The tool shaft of a robot is turned by a belt through a rotary spline nut. We need the toothed wheel on that nut; z = 0 is the nut's upper end face.

- Nut: Ø52 outside, six M5 threads on Ø44. The Ø25 shaft runs through it and slides.
- Belt: 5MGT, 20 mm wide, its middle at z = -9.5. The wheel needs 52 teeth for the ratio.
- A separate guide ring for the belt's lower edge is pressed in from below, with a Ø62 spigot 5 mm long and a rim 1.5 mm thick.
- Fixed screw heads below reach up to z = -23.2; another pulley starts at z = 13.5, and the M5 heads need 5 mm under it.

Peak torque is 18 N m, at up to 400 rpm, with many reversals. Dry, no lubricant on the teeth. Quantity 600 a year.

The belt's middle lies below the nut's end, so the wheel is a bell: a web on the nut's face, and a toothed skirt that hangs down round the nut.

The skirt runs from z = -20 to 1.5, which gives the 20 mm belt room on both sides and leaves 1.7 mm between guide ring and screw heads. Inside it is Ø62, the guide ring's press seat, with nearly 8 mm of metal under the tooth roots. A Ø52 step, 5 mm deep, centres the wheel on the nut. The web is 5 mm thick, so the screw heads end at z = 10, clear of the next pulley. The shaft passes a Ø27 bore.

The blank is turned from 6061-T6 and the 52 grooves are milled. At the peak the belt pulls 18 / 0.0414 = 435 N and reverses often on dry teeth, so the part is hard anodised, 25 µm, against wear.

The part in FreeCAD (millimetres):

```python
"""Spline pulley. 5MGT, 52 teeth; turns the spline nut"""

import math
import FreeCAD as App
import Part
from FreeCAD import Vector

LEAD_IN = 0.5  # chamfer on bores, spigots and shaft ends
METRIC = {  # pitch, tap drill, clearance hole, cap head across, key
    3: (0.5, 2.5, 3.4, 5.5, 2.5), 4: (0.7, 3.3, 4.5, 7, 3), 5: (0.8, 4.2, 5.5, 8.5, 4), 6: (1, 5, 6.6, 10, 5), 8: (1.25, 6.8, 9, 13, 6)}
SPLINE_NUT = dict(low=225, length=71, d=52, end_d=58, seat=263, circle=44, screw=5)
GT_5M = dict(form="GT3 5MGT", pitch=5, land=0.57, back=1.3, depth=2, root=1.45, flank=10, tip=0.5)
ROLL_BELT = dict(**GT_5M, teeth=80, small=18, large=52, wide=20, z=286.5)  # 435 N of 560
BELT_PLAY = 0.5
SPLINE_PULLEY = dict(low=ROLL_BELT["z"] - ROLL_BELT["wide"] / 2 - BELT_PLAY, top=301, teeth_top=297.5, neck=66, hollow=62, bore=27)
Z = Vector(0, 0, 1)


def pitch_radius(belt, teeth):
    return teeth * belt["pitch"] / (2 * math.pi)


def tip_radius(belt, teeth):
    return pitch_radius(belt, teeth) - belt["land"]


def groove_points(belt, teeth):
    """A pulley's groove on +x, clockwise: three points each on tip radius, root and tip radius; straight flanks join them."""
    r, a = tip_radius(belt, teeth), math.radians(belt["flank"])
    root = Vector(r - belt["depth"] + belt["root"], 0, 0)
    up, side = Vector(math.cos(a), math.sin(a), 0), Vector(-math.sin(a), math.cos(a), 0)
    start = root + side * (belt["root"] + belt["tip"])
    along = start.dot(up)
    tip = start + up * (math.sqrt(along ** 2 - start.Length ** 2 + (r - belt["tip"]) ** 2) - along)
    outward = Vector(tip).normalize()
    half = [tip + to.normalize() * belt["tip"] for to in (Vector(tip), outward - side, side * -1)]
    half.append(root + side * belt["root"])
    return [*half, Vector(r - belt["depth"], 0, 0), *[Vector(p.x, -p.y, 0) for p in half[::-1]]]


def bolt_circle(d, count, start=0.0, centre=(0, 0)):
    turns = [math.radians(start + 360 * k / count) for k in range(count)]
    return [(centre[0] + d / 2 * math.cos(a), centre[1] + d / 2 * math.sin(a)) for a in turns]


def revolved(*profile):
    """A solid of revolution about z through these (radius, z) corners."""
    points = [Vector(r, 0, z) for r, z in profile]
    return Part.Face(Part.makePolygon(points + points[:1])).revolve(Vector(0, 0, 0), Z, 360)


def toothed(belt, teeth, low, top):
    """The toothed body of a pulley, with its first groove on +x."""
    groove, step = groove_points(belt, teeth), -360 / teeth
    land = [App.Rotation(Z, step / 2).multVec(Vector(tip_radius(belt, teeth), 0, 0)),
            App.Rotation(Z, step).multVec(groove[0])]
    edges = []
    for k in range(teeth):
        turn = App.Rotation(Z, k * step)
        p = [turn.multVec(v) + Vector(0, 0, low) for v in groove + land]
        edges += [Part.Arc(*p[:3]).toShape(),
                  Part.LineSegment(*p[2:4]).toShape(),
                  Part.Arc(*p[3:6]).toShape(),
                  Part.LineSegment(*p[5:7]).toShape(),
                  Part.Arc(*p[6:9]).toShape(),
                  Part.Arc(*p[8:]).toShape()]
    return Part.Face(Part.Wire(edges)).extrude(Vector(0, 0, top - low))


def spline_pulley_profiles():
    """(radius, z) corners of the blank's outside and bore, both from the lower face up; z = 0 lies on the nut."""
    p, c, nut, face = SPLINE_PULLEY, LEAD_IN, SPLINE_NUT["d"] / 2, SPLINE_NUT["low"] + SPLINE_NUT["length"]
    r, low, teeth, top = tip_radius(ROLL_BELT, ROLL_BELT["large"]), p["low"] - face, p["teeth_top"] - face, p["top"] - face
    neck, hollow, bore = p["neck"] / 2, p["hollow"] / 2, p["bore"] / 2
    return ([(r, low), (r, teeth), (neck, teeth), (neck, top - c), (neck - c, top)],
            [(hollow + c, low), (hollow, low + c), (hollow, -5), (nut + c, -5), (nut, c - 5), (nut, 0), (bore, 0), (bore, top)])


outside, bore = spline_pulley_profiles()
(_, low), (_, teeth), top = *outside[:2], outside[-1][1]
pulley = toothed(ROLL_BELT, ROLL_BELT["large"], low, teeth)
pulley = pulley.fuse(revolved((0, teeth), *outside[2:], (0, top))).removeSplitter()
pulley = pulley.cut(revolved((0, low), *bore, (0, top)))
for x, y in bolt_circle(SPLINE_NUT["circle"], 6):
    pulley = pulley.cut(Part.makeCylinder(METRIC[SPLINE_NUT["screw"]][2] / 2, top, Vector(x, y, 0)))

result = pulley.removeSplitter()
Part.show(result)
```
